Design the cover over the flight electronics on a spraying drone's nose. It also shows the pilot, from a distance, which end is the front.

Datum: deck top, on the centre line at the front screw pair; x aft.

- Eight posts, 4.2 mm in diameter and 5.5 mm high, take M3 screws with washers at (0, ±60), (82.5, ±96.2), (205.5, ±118.7) and (243.9, ±42).
- A foam gasket 4.5 mm thick lies under the rim and wants about 30% squeeze.
- Clear a compass 56 mm in diameter at x = 30.5, 34 mm high, and a tray from x = 67 to 224, up to 150 mm wide, with modules 32 mm high.
- The tank behind lifts straight up. Its front face leans from x = 242 at 6 mm height to 222 at 114 mm; its lower edge is rounded to 18 mm.
- Sun, hosing, crop chemicals, knocks.
- 400 a year.

Sun and chemicals point to ASA, which keeps its colour outdoors; red marks the nose. At 400 a year a one-sided vacuum-forming tool is enough, and an injection mould of this size would be hard to pay back.

Forming wants draft and soft edges. The plan narrows upward by 4°, and outside edges have a 7 mm radius. The wall is 2 mm; the flange, where the sheet stretches less, is 2.3 mm.

The rim stands 3.2 mm above the deck, which squeezes the 4.5 mm foam by 29%. Rim height and flange add up to 5.5 mm, the height of the posts. The washers therefore seat on the posts, and tightening can't crush the gasket. The flange is 9 mm wide, and its 5 mm holes clear the posts.

The shell rises about 113 mm, far above the modules, to be seen from afar. Its rear face leans forward with the tank, which can then lift out past it.

CAD program (CadQuery, mm):

```python
"""Canopy, in the drone's coordinates: the brief's datum lies at x = -445.5, y = 0, z = 477.5."""

import cadquery as cq

SIDES = (-1, 1)


def both(points):
    """Points and their twins across the middle plane."""
    return [(p[0], s * p[1], *p[2:]) for p in points for s in SIDES]


def closed(half):
    """A symmetric outline from its half."""
    return [*half, *[(a, -b) for a, b in reversed(half) if b]]


ARM_Z = 450
ROOT_HEIGHT = 50
DECK_T = 2.5
DECK_CEILING = ARM_Z + ROOT_HEIGHT / 2
DECK_TOP = DECK_CEILING + DECK_T


def meet(p, q, r, s):
    """Where the line through p and q crosses that through r and s."""
    a = cq.Vector(*q) - cq.Vector(*p)
    b = cq.Vector(*s) - cq.Vector(*r)
    c = cq.Vector(*r) - cq.Vector(*p)
    return (cq.Vector(*p) + a * (c.cross(b).z / a.cross(b).z)).toTuple()[:2]


CANOPY_Z = DECK_TOP + 3.2
CANOPY_WALL = 2
CANOPY_R = 7
CANOPY_FLANGE = 9
CANOPY_DRAFT = 4
CANOPY_SIDE = [(-480, 440), (-480, 513), (-350, 563), (-227, 595), (-199, 440)]
CANOPY_PLAN = [(-460, -40), (-424, -72), (-300, -110), (-228, -114), (-195, -92)]  # the nose leans back for draft
CANOPY_SHOULDER = [(-425, -70, 504), (-215, -110, 556), (-235, -52, 593)]
CANOPY_SCREWS = both([(-445.5, 60), (-363, 96.2), (-240, 118.7), (-201.6, 42)])
CANOPY_ROOT = 1
CANOPY_FLANGE_T = 2.3  # the sheet thins less at the flange


def canopy_body(wall=0):
    """The canopy as a solid above its rim, or with wall the room in it."""
    side = (
        cq.Workplane("XZ")
        .polyline(CANOPY_SIDE[::-1])
        .close()
        .offset2D(-CANOPY_R, "intersection")
        .extrude(130, both=True)
    )
    a, b, c = (cq.Vector(*p) for p in CANOPY_SHOULDER)
    shoulder = (
        cq.Workplane(cq.Plane(origin=a, normal=(b - a).cross(c - a)))
        .workplane(offset=-CANOPY_R)
        .rect(1000, 1000)
        .extrude(200)
    )
    core = (
        cq.Workplane("XY", origin=(0, 0, CANOPY_Z))
        .polyline(closed(CANOPY_PLAN))
        .close()
        .offset2D(-CANOPY_R, "intersection")
        .extrude(125, taper=CANOPY_DRAFT)
        .intersect(side)
        .cut(shoulder)
        .cut(shoulder.mirror("XZ"))
    )
    # the outer skin of the shell, filled, is the core grown with round edges
    skin = core.solids().shell(CANOPY_R - wall).solids().val().outerShell()
    above = cq.Workplane("XY", origin=(-330, 0, CANOPY_Z)).box(400, 300, 200, centered=(True, True, False))
    return cq.Workplane(obj=cq.Solid.makeSolid(skin)).intersect(above)


def canopy_rim(out, z0, z1):
    """A plate from z0 to z1 with the outline of the canopy's rim, moved outward."""
    rear = meet(*CANOPY_SIDE[-2:], (0, CANOPY_Z), (1, CANOPY_Z))[0]
    plan = [*CANOPY_PLAN[:-1], meet(*CANOPY_PLAN[-2:], (rear, 0), (rear, 1))]
    return (
        cq.Workplane("XY", origin=(0, 0, z0))
        .polyline(closed(plan))
        .close()
        .offset2D(out, "intersection")
        .extrude(z1 - z0)
        .edges("|Z")
        .fillet(CANOPY_R + out)
    )


def on_flange(wall, z0, z1):
    """The canopy's outside (wall 0) or inside, blended into a flange."""
    shape = canopy_body(wall).union(canopy_rim(CANOPY_FLANGE, z0, z1))
    top = shape.faces("|Z").faces(">Z").val()
    return shape.newObject(top.innerWires()[0].Edges()).fillet(CANOPY_ROOT + wall)


holes = (
    cq.Workplane("XY", origin=(0, 0, CANOPY_Z))
    .pushPoints(CANOPY_SCREWS)
    .circle(5 / 2)
    .extrude(CANOPY_FLANGE_T + 1.7)
)

canopy = (
    on_flange(0, CANOPY_Z, CANOPY_Z + CANOPY_FLANGE_T)
    .cut(on_flange(CANOPY_WALL, CANOPY_Z - 5, CANOPY_Z))
    .cut(holes)
)

result = canopy
```
